Design the seat for one length of drive rack on a welded track bed; 300 are needed each year. The rack is 1,040 mm long and 39 x 39 mm in section, and the next length follows directly. Its back lies 40 mm out from the bed beam's flat side. Eight M8 screws at 130 mm pitch and two 8 mm dowels 970 mm apart, all 12 mm from its back, hold it from above; the screws reach 15 mm below it and the dowels 21 mm. The pinion's axis is upright, 77.4 mm from the rack's back; its tip radius is 46.4 mm and its lower face is level with the rack's underside. It drives with up to 9.4 kN, pushes the rack toward the beam with 3.6 kN and lifts it with 3.3 kN.

The push toward the beam should go into solid metal and not into the screws, so the rack's back rests against a shoulder 5 mm high that fills the 40 mm to the beam.

In front of the shoulder the seat is only 25 mm deep, though the rack is 39. The pinion's tips reach to 77.4 - 46.4 = 31 mm from the rack's back, and its lower face is at seat level. A full-depth seat would rub; this one ends 6 mm short.

The piece is S355 flat bar, 1,038 mm long, which leaves 2 mm to the next. It is welded on, and seat, shoulder and screw holes are milled after stress relief.

The 40 mm below the rack holds blind M8 threads 19 mm deep. The dowel holes go right through and are reamed through the rack once its joints are set. Two dowels alone would bear the drive force at 9,400 / (2 x 50.3) = 93 MPa in shear.

The model, in OpenSCAD:

```openscad
// Rack seat. Its origin lies under the rack's back.

$fn = 96;
eps = 0.01;

TAP_DRILL = 6.8;  // M8
DEPTH = 19;  // of blind threads
RUN_OUT = 3.5;  // of the drilled hole beyond them
PRESS = 7.98;  // reamed holes that grip their 8 mm dowels
SEAM = 2;

// Evenly spaced places about zero.
function row(count, pitch) = [for (k = [0 : count - 1]) (k - (count - 1) / 2) * pitch];

GAUGE = 750;
BEAM_W = 150;
RAIL_Y = GAUGE / 2;
BEAM_OUT = RAIL_Y + BEAM_W / 2;
SHOULDER = 5;
RACK_L = 1040;
RACK_Y = 490;
RACK_ROW = 12;
RACK_SCREWS = row(8, 130);
RACK_DOWELS = row(2, 970);
RACK_SEAT_W = 65;
RACK_SEAT_T = 40;

// A block between the given limits.
module slab(x, y, z) {
    translate([x[0], y[0], z[0]])
        cube([x[1] - x[0], y[1] - y[0], z[1] - z[0]]);
}

function about(size, middle = 0) = [middle - size / 2, middle + size / 2];

// A blind hole, tapped M d, that ends in the drill's cone.
module blind(d) {
    rotate_extrude()
        polygon([
            [0, eps],
            [d / 2, eps],
            [d / 2, -DEPTH],
            [TAP_DRILL / 2, -DEPTH],
            [TAP_DRILL / 2, -DEPTH - RUN_OUT],
            [0, -DEPTH - RUN_OUT - TAP_DRILL / 2 / tan(59)]
        ]);
}

back = BEAM_OUT - RACK_Y;

difference() {
    slab(about(RACK_L - SEAM), [back, back + RACK_SEAT_W], [-RACK_SEAT_T, SHOULDER]);
    slab(about(RACK_L), [0, RACK_SEAT_W], [0, SHOULDER + eps]);

    for (x = RACK_SCREWS)
        translate([x, RACK_ROW, 0])
            blind(8);

    // drilled and reamed through the rack, once its joints are set
    for (x = RACK_DOWELS)
        translate([x, RACK_ROW, -RACK_SEAT_T - eps])
            cylinder(d = PRESS, h = RACK_SEAT_T + 2 * eps);
}
```
